Dark front of a robot's round body, holding what the robot sees and speaks through. Heights from the floor; depths forward from the body's axis.
- Skin radius 100.5 at 300 high, 95.5 at 390, 103 at 700.
- It fills an opening in a light cover, half width at height: 0 at 252, 46 at 268, 69 at 358, 84.5 at 500; above 558 it reaches the side seams. Lips behind the opening support it.
- Loudspeakers, 38 mm cones: faces 82 forward, at 320 and 648.
- Camera bezel at 381: 44 mm rim, 32 mm spigot. Depth camera at 451, fixed to the frame: 22 × 64 upright. Light guide at 587: 5 × 21.
- Two trim pieces with 2.8 mm pegs lie on the skin: ±35, 530; ±45, 660. A 2 mm thick grille lies flush below.
- Brackets: ±68, 48 forward, at 506 and 636; screws from behind.
- The shoulder cover, 2.2 mm thick, laps its top edge; the cover's outside is 698 high in front.
- Wiped daily. 3,000 a year.

Everything that faces the visitor has to line up in this one piece, so I mould it whole in glossy black PC-ABS, 2.8 mm thick, with every opening drawn forward.

Its edge stays 0.3 mm inside the light cover's opening. The grille's field is sunk 2 mm so that the grille ends flush, and the wall steps inward there to keep 2.2 mm behind it.

Sound must not leak into the hollow body. A duct with a 1.6 mm wall runs from each sound opening to 1.5 mm from the loudspeaker's face. Even a bare gap of 0.5 mm would leave π × 38 × 0.5 = 60 mm² open round each duct, so foam closes it: before this cover goes on, each loudspeaker's face gets a self-adhesive ring of soft foam, 38 mm inside, 44 mm outside and 3 mm thick, which the duct squeezes to half. The loudspeakers sit on the frame, so I allow 0.6 mm either way here too. The gap is then 0.9 to 2.1 mm, and the ring stays squeezed; a 1 mm ring in a 0.5 mm gap could stand 0.1 mm clear. The depth camera's window has 0.6 mm of play all round, because the camera sits on the frame and not on this cover. The light guide's slot has only 0.2 mm, as the guide is bonded into it. Peg holes are 3.3 mm.

Four cored bosses take the bracket screws from inside, so none shows. Above 562 mm a 1.3 mm tongue along each side seam enters the rear cover.

The part in FreeCAD (millimetres):

```python
"""Chest front."""

import math
import FreeCAD as App
import Part
from FreeCAD import Vector

SIDES = (-1, 1)


def both(points):
    """Each point with its mirror image across the middle plane."""
    return [(s * x, *rest) for x, *rest in points for s in SIDES]


def tan(degrees):
    return math.tan(math.radians(degrees))


def polar(r, degrees, centre=(0, 0)):
    return (centre[0] + r * math.cos(math.radians(degrees)), centre[1] + r * math.sin(math.radians(degrees)))


WALL = 2.8  # of this cover
THIN = 2.2  # behind the sunk grille, and the shoulder cover's wall
SEAM = 0.3
LAP = 3
LAP_PLAY = 0.1
TAPE = 0.05  # bond line
DRAFT = 1
BOSS_D, BOSS_PILOT = 6, 2.3  # for 2.9 mm thread-forming screws
PEG_D = 3
SLIT_TOP = 192
TORSO_SIDE = [(175.5, 186), (172.5, SLIT_TOP), (162, 207), (146, 223), (127, 243), (111, 268), (100.5, 300), (96.3, 340), (95.5, 390), (97.3, 460), (100.2, 550), (102.2, 650), (103, 700), (103, 740)]
BELT_Z = 558  # the white shells end here
BIB = [(0, 252), (25, 255), (46, 268), (59.5, 298), (69, 358), (78, 432), (84.5, 500), (87.5, 530), (92, 549), (97.5, 556.5), (100.3, BELT_Z)]  # edge of the black front, x and z
LOWER_GRILLE = [(0, 254), (24, 257), (44.5, 269.5), (57.5, 299), (67, 358), (76, 433)]
PANEL = [(0, 402), (33, 407), (57, 424), (72, 453), (79, 495), (83, 560), (85, 642)]
RECESS = 2
FAN = 100  # the edges of the front pieces point to this y
EYE_Z = 381
EYE_D = 44
EYE_SEAT = 32
EYE_SURROUND, EYE_FLARE = 48, 12  # the glossy U round it widens toward the panel
DEPTH_Z = 451
DEPTH_WINDOW = (22, 64)
STATUS_Z, STATUS_WINDOW = 587, (5, 21)
SPEAKER_Z, SPEAKER_PORT, DUCT_WALL = (320, 648), 38, 1.6
BRACKET_Z, BRACKET_X, BRACKET_Y, BRACKET_STEP = (312, 490, 620), 68, 48, 16  # shell screws
CHEST_LAP = (BELT_Z + 4, 702)
PIVOT_Y, PIVOT_Z = 58, 833
BARREL_R, NECK_LEAN, NECK_FACE = 28, 17, 60
RIM = [(-112, 698), (-85, 699), (-55, 702.5), (-25, 706.5), (0, 710), (24, 715), (43, 727), (52, 745)]  # the shoulder's sweep, y and z
LEDGE_Z = 692
COLUMN_FRONT = -30
SPEAKER_BOX = (70, 46, 52)
SPEAKER_GAP = 1.5  # the duct squeezes a 3 mm foam ring on the loudspeaker's face to this


def across(half):
    """A symmetric curve's points from left to right, given from the middle outward."""
    return [(-x, z) for x, z in half[:0:-1]] + list(half)


def facing(x, y, z):
    """A place whose z axis points toward the front."""
    return App.Placement(Vector(x, y, z), App.Rotation(Vector(1, 0, 0), 90))


def spline(points, tangents=None):
    curve = Part.BSplineCurve()
    if tangents:
        curve.interpolate(Points=points, InitialTangent=tangents[0], FinalTangent=tangents[1])
    else:
        curve.interpolate(Points=points)
    return curve


def beside(curve, steps, by):
    """Points at fractions of a curve's length, moved to its left in the YZ plane."""
    length = curve.length()
    points = []
    for step in steps:
        point, way = curve.getD1(curve.parameterAtDistance(step * length, curve.FirstParameter))
        way.normalize()
        points.append(point + Vector(0, -way.z, way.y) * by)
    return points


def cone(place, d, length, draft=DRAFT):
    """A drafted pin of diameter d at its place."""
    pin = Part.makeCone(d / 2, d / 2 + length * tan(draft), length)
    pin.Placement = place
    return pin


def slab(x=(-400, 400), y=(-400, 400), z=(-400, 1400)):
    return Part.makeBox(x[1] - x[0], y[1] - y[0], z[1] - z[0], Vector(x[0], y[0], z[0]))


def rounded(w, h, r, z):
    """A rectangle with round corners, centred at height z."""
    x, y = w / 2 - r, h / 2 - r
    corners = [(x, y, 0), (-x, y, 90), (-x, -y, 180), (x, -y, 270)]
    arcs = [Part.makeCircle(r, Vector(cx, cy, z), Vector(0, 0, 1), a, a + 90) for cx, cy, a in corners]
    edges = []
    for arc, following in zip(arcs, arcs[1:] + arcs[:1]):
        edges += [arc, Part.makeLine(arc.Vertexes[-1].Point, following.Vertexes[0].Point)]
    return Part.Wire(edges)


def tapered(place, w, h, r, length, draft=DRAFT):
    """A drafted block with round corners, w by h at its place."""
    grow = length * tan(draft)
    block = Part.makeLoft([rounded(w, h, r, 0), rounded(w + 2 * grow, h + 2 * grow, r + grow, length)], True, True)
    block.Placement = place
    return block


def add_bosses(body, places, length, depth, within):
    """Cored screw bosses: each place is the tip, with z toward the wall."""
    body = body.fuse([cone(place, BOSS_D, length, 0.6).common(within) for place in places])
    return body.cut([cone(place, BOSS_PILOT, depth, -0.55) for place in places])


TORSO_CURVE = spline([Vector(0, r, z) for r, z in TORSO_SIDE])


def torso_r(z):
    low, high = TORSO_CURVE.FirstParameter, TORSO_CURVE.LastParameter
    for _ in range(50):
        middle = (low + high) / 2
        if TORSO_CURVE.value(middle).z < z:
            low = middle
        else:
            high = middle
    return TORSO_CURVE.value(low).y


def skin_y(x, z):
    """How far the torso's skin lies from its middle plane."""
    return math.sqrt(max(torso_r(z) ** 2 - x * x, 0))


def torso_body(inset=0):
    steps = [(k / 40) ** 1.5 for k in range(41)]
    points = beside(TORSO_CURVE, steps, inset)
    ends = Part.makePolygon([points[-1], Vector(0, 0, points[-1].z), Vector(0, 0, points[0].z), points[0]])
    profile = Part.Face(Part.Wire([spline(points).toShape(), *ends.Edges]))
    return profile.revolve(Vector(0, 0, 0), Vector(0, 0, 1), 360)


def through_skin(curves, apex=FAN, inside=25, outside=14):
    """A cutter through the torso's front, along curves given as x and z on the skin; it fans out sideways from the apex, a y, so edges stand nearly square."""
    depths = [skin_y(x, min(z, LEDGE_Z)) for curve in curves for x, z in curve]

    def at(x, z, y):
        depth = skin_y(x, min(z, LEDGE_Z))
        return Vector(x * (apex + y) / (apex + depth), -y, z)

    sections = []
    for y in (min(depths) - inside, max(depths) + outside):
        edges = []
        for curve, following in zip(curves, curves[1:] + curves[:1]):
            if len(curve) > 1:
                edges.append(spline([at(x, z, y) for x, z in curve]).toShape())
            if curve[-1] != following[0]:
                edges.append(Part.makeLine(at(*curve[-1], y), at(*following[0], y)))
        sections.append(Part.Wire(edges))
    return Part.makeLoft(sections, True, True)


def nudged(half, by):
    """A U-shaped edge moved outward."""
    points = [Vector(x, 0, z) for x, z in across(half)]
    ways = [(points[min(k + 1, len(points) - 1)] - points[max(k - 1, 0)]).normalize() for k in range(len(points))]
    return [(p.x + by * w.z, p.z - by * w.x) for p, w in zip(points, ways)]


def bib(grow=0):
    edge = nudged(BIB, grow)
    return through_skin([edge, [(140, edge[-1][1] + 1)], [(140, 760)], [(-140, 760)], [(-140, edge[0][1] + 1)]])


def lower_field(grow=0):
    """The lower grille's field, under the glossy panel's chin."""
    edge = nudged(LOWER_GRILLE, grow)
    top = LOWER_GRILLE[-1][1] + grow
    chin = through_skin([nudged(PANEL[:5], 2 - grow)], apex=-2500, inside=30, outside=20)
    return through_skin([[(edge[0][0], top), *edge[1:-1], (edge[-1][0], top)]]).cut(chin)


def under_rim(inset=0):
    """All that lies under and behind the sweep of shoulder, neck and hinge barrel."""
    pivot, r = (PIVOT_Y, PIVOT_Z), BARREL_R - inset
    along, up = Vector(0, 1, 0), Vector(0, *polar(1, 90 + NECK_LEAN))
    foot = Vector(0, *polar(BARREL_R, 180 + NECK_LEAN, pivot)) - up * NECK_FACE
    sweep = spline([*[Vector(0, y, z) for y, z in RIM], foot], [along, up])
    points = beside(sweep, [k / 24 for k in range(25)], -inset)
    barrel = [Vector(0, *polar(r, a, pivot)) for a in (180 + NECK_LEAN, 120, 38)]
    nape = polar(80, -52, polar(r, 38, pivot))
    back = Part.makePolygon([
        barrel[-1],
        Vector(0, *nape),
        Vector(0, nape[0], 200 - inset),
        Vector(0, -200, 200 - inset),
        Vector(0, -200, points[0].z),
        points[0],
    ])
    profile = Part.Face(Part.Wire([
        spline(points, [along, up]).toShape(),
        Part.makeLine(points[-1], barrel[0]),
        Part.Arc(*barrel).toShape(),
        *back.Edges,
    ]))
    right, left = [profile.extrude(Vector(s * (150 + inset), 0, 0)) for s in (1, -1)]
    return right.fuse(left)


def upright_slot(z, size, more=0, y=-90, length=20):
    return tapered(facing(0, y, z), size[0] + 2 * more, size[1] + 2 * more, size[0] / 2 + more - 0.2, length)


def bezel_seat():
    return cone(facing(0, -85, EYE_Z), EYE_D + 2 * SEAM, 20)


def eye_surround():
    r = EYE_SURROUND / 2
    root = polar(r, -EYE_FLARE, (0, EYE_Z))
    tip = polar(EYE_SURROUND, 90 - EYE_FLARE, root)
    left, right = [Vector(s * root[0], -85, root[1]) for s in SIDES]
    arc = Part.Arc(left, Vector(0, -85, EYE_Z - r), right).toShape()
    sides = Part.makePolygon([right, Vector(tip[0], -85, tip[1]), Vector(-tip[0], -85, tip[1]), left])
    return Part.Face(Part.Wire([arc, *sides.Edges])).extrude(Vector(0, -20, 0))


def seam_lap(heights):
    """The inner half of the wall behind the side seams: a tongue on the front cover."""
    return torso_body(WALL / 2 + LAP_PLAY).common(slab(y=(-SEAM, LAP), z=heights))


CHEST_BOSSES = [facing(s * BRACKET_X, -BRACKET_Y, z + BRACKET_STEP) for z in BRACKET_Z[1:] for s in SIDES]
DUCTS = [facing(0, COLUMN_FRONT - SPEAKER_BOX[2] - SPEAKER_GAP, z) for z in SPEAKER_Z]  # from the loudspeakers to the grilles
PANEL_PEGS, GRILLE_PEGS = both([(35, 530)]), both([(45, 660)])

shell = torso_body().common(slab(y=(-300, -SEAM / 2), z=(240, 730)))
shell = shell.fuse(seam_lap(CHEST_LAP))
shell = shell.cut(torso_body(WALL).cut(lower_field(4).cut(torso_body(RECESS + THIN))))
shell = shell.common(bib(-SEAM))
shell = shell.common(under_rim(THIN + 0.1))
shell = shell.cut(lower_field().cut(eye_surround()).fuse(bezel_seat()).cut(torso_body(RECESS)))
duct_end = torso_body(RECESS + 0.5)
shell = shell.fuse([cone(place, SPEAKER_PORT + 2 * DUCT_WALL, 25, 0.6).common(duct_end) for place in DUCTS])
shell = shell.cut([cone(place, SPEAKER_PORT, 30, 0.6) for place in DUCTS])
holes = [(0, EYE_Z, EYE_SEAT), *[(x, z, PEG_D + 0.2) for x, z in PANEL_PEGS + GRILLE_PEGS]]
shell = shell.cut([cone(facing(x, -85, z), d, 25, 0.6) for x, z, d in holes])
shell = shell.cut([upright_slot(DEPTH_Z, DEPTH_WINDOW, 0.5), upright_slot(STATUS_Z, STATUS_WINDOW, TAPE)])
shell = add_bosses(shell, CHEST_BOSSES[:2], 40, 19, torso_body(WALL / 2))
shell = add_bosses(shell, CHEST_BOSSES[2:], 40, 23, torso_body(WALL / 2))

result = shell
Part.show(result)
```
